An optical encoder in a servo motor reads the shaft angle through this turning part, which carries three tracks of 240, 255 and 256 lines, 0.8 mm wide, at radii of 13, 14 and 15 mm. It is seated on a hub with an 18 mm flange and a 13.5 mm spigot, and its pattern has to be centred on the turning shaft to 0.005 mm. From the flange's seat, rearward positive, the lamp ends at −0.7 mm and the fixed mask begins at +1.6 mm, the shaft may float 0.5 mm endways, and the read head's wall leaves 36 mm across; it turns at up to 4,500 r/min near an estimated 78 °C, and 30,000 are needed a year.

The lines must keep their place to a few micrometres at 78 °C, so the disc is cut from flat glass and the tracks are a chrome pattern on it. Glass cracks if it is clamped unevenly, so it is bonded to the hub.

The bore is 14 mm on a 13.5 mm spigot. That leaves 0.25 mm all round to nudge the disc until the pattern runs true, and a ring 2 mm wide on the flange for the adhesive.

At 1 mm thick it stays 0.6 mm from the mask, more than the 0.5 mm of end float; at 1.2 mm it could touch. The outside is 33 mm: 1.1 mm of glass beyond the outer track keeps the pattern off the cut edge, and 1.5 mm stays free to the read head's wall. Spinning hardly loads it: 2,500 kg/m³ x 471² x 0.0165² gives at most 0.15 MPa.

The part in CadQuery (millimetres):

```python
"""Code disc."""

import cadquery as cq

DISC_D = 33
DISC_BORE = 14
DISC_T = 1


result = (
    cq.Workplane("XY")
    .circle(DISC_D / 2)
    .circle(DISC_BORE / 2)
    .extrude(DISC_T)
)
```
